An earth contact on a robot tool changer meets its partner before the halves are centred, so this block must let it float 2.75 mm every way. In mm from the rim seat and the block's face, the sleeve's axis is 26.5 out; its head is 17 across, its neck 12 down to a depth of 17, then 17 again, with a flange 31 across from 24.4 to 32.4; a foam ring 28.4 across and 8 high centres it above the flange, and a washer 37 × 3 with a standard 37 mm circlip carries it behind. The rim offers a pocket 21.1 wide, 10.2 high and 11 deep, roof 15 down, with two M3 screws from the face 6.5 inside the seat, 6.4 either side of centre; neighbours leave 46 of width, a cable may pull with 250 N, and 200 are needed a year.

The sleeve is widest at its flange, so it has to enter from behind, and the block is hollowed in steps from that side. A 17.5 mm hole in the face lets the 17 mm head through, then gives the 12 mm neck exactly 2.75 mm all round. Behind it come a 28 mm room for the foam, 8 mm high, and a 37.2 mm room where the flange slides with 3.1 mm to spare.

The circlip's groove is 39 mm across and starts 35.4 mm down, so the flange keeps 0.4 mm of end play above the washer. With the block 45 mm wide, the groove leaves 3 mm of wall.

It is milled from 6061-T6 in one piece with its tenon, 21 × 10 mm, which takes a pull on the cable. A chamfer at the rear mouth helps washer and circlip in.

CAD program (CadQuery, mm):

```python
"""Earth sleeve block."""

import cadquery as cq

M3_D = 3
LEAD_IN = 0.5
TENON_W, TENON_H, TENON_L, TENON_R, TENON_Z = 21, 10, 10.5, 3, -20
TENON_SCREWS = [(-6.5, y) for y in (-6.4, 6.4)]
MODULE_W, MODULE_H, MODULE_L = 45, 40, 52
EARTH_X = 26.5
EARTH_BORE = 17.5
EARTH_FLANGE_H = 8
EARTH_FLANGE_PLAY = 0.4
FLANGE_ROOM_D = 37.2
FLANGE_ROOM_Z = -24
CUSHION_D = 28
CUSHION_H = 8
THRUST_WASHER = (37, 21, 3)
CIRCLIP_GROOVE_D = 39
CIRCLIP_GROOVE_W = 1.6
EARTH_FLANGE_Z = FLANGE_ROOM_Z - EARTH_FLANGE_PLAY - EARTH_FLANGE_H
CIRCLIP_Z = EARTH_FLANGE_Z - THRUST_WASHER[2]


def block(length, height=MODULE_H, width=MODULE_W):
    """A module's block with the tenon that two screws draw up in its pocket."""
    tenon = (
        cq.Workplane("YZ", origin=(0, 0, TENON_Z))
        .rect(TENON_W, TENON_H)
        .extrude(-TENON_L)
        .edges("|X")
        .fillet(TENON_R)
        .faces("<X")
        .edges()
        .chamfer(LEAD_IN)
    )
    screws = cq.Workplane("XY").pushPoints(TENON_SCREWS).circle(M3_D / 2).extrude(-height)
    return (
        cq.Workplane("XY", origin=(0, 0, -height))
        .box(length, width, height, centered=(False, True, False))
        .union(tenon)
        .cut(screws)
    )


behind = cq.Workplane("XY", origin=(EARTH_X, 0, -MODULE_H))
flange_room = behind.circle(FLANGE_ROOM_D / 2).extrude(MODULE_H + FLANGE_ROOM_Z)
cushion_room = behind.circle(CUSHION_D / 2).extrude(MODULE_H + FLANGE_ROOM_Z + CUSHION_H)
earth_bore = behind.circle(EARTH_BORE / 2).extrude(MODULE_H)
circlip_groove = (
    cq.Workplane("XY", origin=(EARTH_X, 0, CIRCLIP_Z))
    .circle(CIRCLIP_GROOVE_D / 2)
    .extrude(-CIRCLIP_GROOVE_W)
)

result = (
    block(MODULE_L)
    .cut(flange_room)
    .cut(cushion_room)
    .cut(earth_bore)
    .faces("<Z")
    .edges("%CIRCLE")
    .chamfer(LEAD_IN)
    .cut(circlip_groove)
)
```
